The outer end of a robot's hollow upper arm holds a belt pulley. Above it a thin harness coils as the elbow turns. Provide the fixed surface between them.

Datum: elbow axis; z = 0 on the arm's inner ledge; the arm's root lies toward −x.
- The arm's inside is 106 mm wide and ends in a radius of 53 mm round the axis. The ledge is 1.5 mm wide round the end and widens to about 8 mm at the threads.
- Two posts of 5 mm radius stand at (−56, ±48). M3 threads in the ledge at (−43, ±48.5).
- A circuit board begins at x = −70.
- The pulley's top is at z = −0.5. A disc 76 mm across turns on it, its top at z = 2.5, or up to 0.76 mm lower where the elbow's bearings are narrow. The harness slides across disc and cover.
- Two stick-on clips, 10 × 9 mm, at (−25, 47.5) and (−7, 47.5).
- It must lift out upward for belt service.

Yearly need: 300.

The ledge carries this cover all round the arm's end, so two screws are enough and the sheet needs little stiffness of its own. Its thickness comes from the harness: 2.5 mm brings the top level with the turning disc at its highest. With the narrowest bearings the disc lies 0.76 mm lower, and the coil would then rub on a sharp upper edge of the cover's hole. That edge is therefore rounded to a radius of 0.8 mm, which reaches 0.04 mm below the top of the lowest disc.

The outline follows the arm's inner wall with 0.4 mm of play. The end has a radius of 52.6 mm and overlaps the ledge by 1.1 mm. Toward the root the edge curves in round the two posts, and the sheet ends at x = −57, which leaves 13 mm to the circuit board.

A 78 mm hole gives the disc 1 mm all round, and 1.8 mm at the top of the rounding. Beside it the sheet is wide enough to seat both clips fully. The two M3 holes are countersunk, to keep heads out of the harness's way.

It is flat 5052 sheet, cut by laser, then drilled, countersunk and rounded at the upper edge of the 78 mm hole. With the lid off, the harness unplugged and out of its clips, and two screws undone, it lifts straight out.

The model, in CadQuery:

```python
"""Elbow belt cover. It lies on the ledge, at z = 0, round the turning disc (the motor cap's flange).
Here x = 0 is the axis at the arm's root; the elbow axis, the brief's datum, is at x = 225."""

import math
import cadquery as cq

UPPER_LENGTH = 225
BELT_COVER_T = 2.5
MOTOR_CAP_D = 76
HOLE_EDGE_R = 0.8  # the disc may lie 0.76 lower than the cover, and the harness slides over this edge
LINK_T = 3
LID_INSET = 8
POST_R = 5
UPPER = dict(tip=56, corner=7.5, lid=(36, 169))
ELBOW_COVER_BACK = 168
ELBOW_COVER_SCREWS = [(182, side * 48.5) for side in (1, -1)]
CLEAR = {2: 2.4, 2.5: 2.9, 3: 3.4, 4: 4.5, 5: 5.5, 6: 6.6}
GAP = 0.4  # between the cover and the walls


def polar(r, angle):
    return r * math.cos(math.radians(angle)), r * math.sin(math.radians(angle))


def around(centre, r, angle):
    """The point at that angle on a circle."""
    x, y = polar(r, angle)
    return centre[0] + x, centre[1] + y


# The -y side runs round the last lid post, then bends out to the wall.
post_r = POST_R + GAP
bend_r = UPPER["corner"] - GAP
tip_r = UPPER["tip"] - LINK_T - GAP
post = (UPPER["lid"][-1], LID_INSET - UPPER["tip"])
rise = LINK_T + UPPER["corner"] - LID_INSET
blend = math.sqrt((POST_R + UPPER["corner"]) ** 2 - rise**2) + 0.1
bend = (post[0] + blend, post[1] + rise)

# The angle on the post at which the straight between post and bend begins
leave = math.degrees(math.atan2(rise, blend) + math.acos((post_r + bend_r) / math.hypot(blend, rise)))
back_y = post[1] + math.sqrt(post_r**2 - (ELBOW_COVER_BACK - post[0]) ** 2)

cover = (
    cq.Workplane("XY")
    .moveTo(ELBOW_COVER_BACK, 0)
    .lineTo(ELBOW_COVER_BACK, back_y)
    .threePointArc(around(post, post_r, 90), around(post, post_r, leave))
    .lineTo(*around(bend, bend_r, leave + 180))
    .threePointArc(around(bend, bend_r, (leave + 180 + 270) / 2), (bend[0], -tip_r))
    .lineTo(UPPER_LENGTH, -tip_r)
    .threePointArc(around((UPPER_LENGTH, 0), tip_r, -45), (UPPER_LENGTH + tip_r, 0))
    .mirrorX()
    .extrude(BELT_COVER_T)
)

cover = (
    cover.faces(">Z")
    .workplane(origin=(UPPER_LENGTH, 0, 0))
    .hole(MOTOR_CAP_D + 2)
    .faces(">Z")
    .edges(cq.selectors.NearestToPointSelector((UPPER_LENGTH, 0, BELT_COVER_T)))
    .fillet(HOLE_EDGE_R)
)

cover = (
    cover.faces(">Z")
    .workplane(origin=(0, 0, 0))
    .pushPoints(ELBOW_COVER_SCREWS)
    .cskHole(CLEAR[3], 2 * 1.12 * 3, 90)
)

result = cover
```
